Design the soft strip that keeps a robot vacuum's bumper from marking skirting boards and chair legs.

The bumper is a smooth ABS wall, curved round the robot's centre: radius 166 mm at 11 mm above the floor, leaning inward by 0.6° as it rises. The wall is free from 12 to 30 mm above the floor, where sensor windows begin, and from 8° ahead of the cross diameter on each side round to the front. The strip may stand out by up to 5 mm in front, but must not make the robot wider than its 332 mm.

The robot weighs 2.5 kg and hits at 0.28 m/s, about 0.1 J, mostly head-on. It meets wet floors and dust. Annual need: 200,000.

Most knocks come from the front, and width is not to grow, so the thickness should vary. I draw the outer face on a radius of 167.2 mm, with its centre 2.5 mm ahead of the robot's. That gives about 3.7 mm of rubber at the nose and 1.5 mm at the ends. The ends run on to 8° ahead of the cross diameter, where the strip reaches 165.9 mm from the middle line, level with the bumper to 0.1 mm and still within the robot's width. Ends at 11.5° would reach only 164.3 mm and leave the sides bare: a skirting board alongside would meet the ABS, at up to 166 mm, about 1.7 mm before the rubber. Level doesn't yet keep the ABS off a board dead alongside, and the width leaves the rubber no room to stand further out. So I ask the bumper's designer to bring the bare wall behind the strip's ends in by 0.5 mm over its whole height, to 165.5 mm at most; the rubber then meets the board 0.4 mm before the ABS would.

The strip is 6.5 mm high, from 15.5 to 22 mm above the floor, well below the windows. Its upper edge slopes off at 45° to a lip 0.5 mm thick, which eases it under low ledges. The slope is turned about the robot's centre, so the lip is as thin at the nose as at the ends. A taper that followed the outer face would leave a flat shoulder 2.8 mm wide at the nose, to catch under a ledge if the robot's front rises there. A sharp-edged ledge hard against the wall can still catch on the 0.5 mm. At the nose the slope takes 3.3 mm of the height and leaves 3.2 mm of upright face for the knocks. The back follows the wall's 0.6° lean with 0.03 mm left for adhesive.

Rubber is pressed in an open arc, so the strip already has its curve and doesn't pull at the glue.

CAD program (OpenSCAD, mm):

```openscad
// Buffer strip.

$fn = 720;

TALL_DRAFT = 0.6;
R_BUMPER = 166;
Z_BUMPER = 11;
BUFFER_FROM = 8;
BUFFER_Z = [15.5, 22];
BUFFER_OUT = 1.2;
BUFFER_CROWN = 2.5;
BUFFER_LIP = 0.5;
eps = 0.01;

function lean(height, angle = TALL_DRAFT) = height * tan(angle);

function bumper_r(z) = R_BUMPER - lean(z - Z_BUMPER);

// A profile of (r, z) revolved about z.
module turned(profile, start = 0, sweep = 360) {
    rotate([0, 0, start])
        rotate_extrude(angle = sweep)
            polygon(profile);
}

low = BUFFER_Z[0];
high = BUFFER_Z[1];
out = R_BUMPER + BUFFER_OUT;
edge = bumper_r(high) + 0.03 + BUFFER_LIP; // from here the top slopes down at 45 degrees

module strip() {
    intersection() {
        translate([0, BUFFER_CROWN, low - eps])
            cylinder(r = out, h = high - low + 2 * eps);
        turned([
            [bumper_r(low) + 0.03, low],
            [edge + high - low, low],
            [edge, high],
            [bumper_r(high) + 0.03, high]
        ], BUFFER_FROM, 180 - 2 * BUFFER_FROM);
    }
}

strip();
```
